Under a reactor's heaters, which run at about 1,350 °C, two flat shields spare the water-cooled floor. Design the lower one; the other lies 10 mm higher. Positions are from the chamber's axis and the floor's top.

It rests on 16 ceramic posts at radii 87, 146, 209 and 260, at ±45 and ±135°. Each has a shoulder 30 across, 88 up, and is 23 across above that. The posts stay cold at their feet and don't move outward as the shield grows.

It is lowered over four live electrodes, 25 across at their heads, at (218, ±50) and (-252, ±50), and needs 5 round each when cold. Two 3 mm probes pass at (93, 199) and (-110, 236). A spindle foot 80 across goes down through the middle. Round the outside stands a sleeve of 566 bore.

It bears only its own weight, in hydrogen. We build 60 reactors a year.

With equal emissivity on all faces, two shields cut the radiation to the floor to a third. The lower one then settles near 1,623 K × (1/3)^¼ = 1,233 K, or 960 °C. I use molybdenum for that heat in hydrogen. It is a flat disc of 1 mm sheet, so laser cutting makes it whole.

Growth sets the post holes. At radius 260 the sheet moves out by about 260 × 5.3e-6 × 940 = 1.3 mm while the posts stay put. Holes of 27 give 2 mm round the 23 mm posts and still rest on the 30 mm shoulders by 1.5.

The disc is 556 across, 5 a side inside the sleeve, and covers nearly all of the floor below the heaters. The other holes are kept small, since each lets radiation through: 35 for the electrodes, which gives the 5 mm asked for, 10 for the probes, and 86 in the middle, 3 a side round the spindle's foot.

The part in CadQuery (millimetres):

```python
"""Lower shield; z = 0 is its underside, 88 above the floor's top."""

from math import cos, radians, sin
import cadquery as cq

PROBE_HOLE = 10
HEATER_EYE = 63
TRACK_WIDTHS = (21, 23, 24, 25, 26, 25)
SLOT_W = 6
EDGE_W = 34
ZONES_X = (218, -252)
TERMINAL_Y = 50
SHIELD_IN, SHIELD_OUT, SHIELD_T, SHIELD_PLAY, ELECTRODE_GAP = 43, 278, 1, 4, 5
POST_STEPS = ((30, 88), (23, 98), (16, 108))  # diameter and height: lower shield, upper shield, heater
POST_ANGLES = (45, 135)
ELECTRODE_D = 25
*TRACKS_IN, EDGE_IN = [HEATER_EYE + sum(TRACK_WIDTHS[:k]) + k * SLOT_W for k in range(len(TRACK_WIDTHS) + 1)]


def polar(r, angle):
    return r * cos(radians(angle)), r * sin(radians(angle))


def pairs(r, angles):
    return [polar(r, side * a) for a in angles for side in (1, -1)]


POST_RADII = [r - SLOT_W / 2 for r in TRACKS_IN[1::2]] + [EDGE_IN + EDGE_W / 2]  # a post under a slot carries both tracks
POSTS_AT = [p for r in POST_RADII for p in pairs(r, POST_ANGLES)]
TERMINALS_AT = [(x, y) for x in ZONES_X for y in (TERMINAL_Y, -TERMINAL_Y)]
PROBES_AT = [polar(220, 65), polar(260, 115)]

result = (
    cq.Workplane("XY")
    .circle(SHIELD_OUT)
    .circle(SHIELD_IN)
    .pushPoints(POSTS_AT)
    .circle((POST_STEPS[1][0] + SHIELD_PLAY) / 2)
    .pushPoints(TERMINALS_AT)
    .circle(ELECTRODE_D / 2 + ELECTRODE_GAP)
    .pushPoints(PROBES_AT)
    .circle(PROBE_HOLE / 2)
    .extrude(SHIELD_T)
)
```
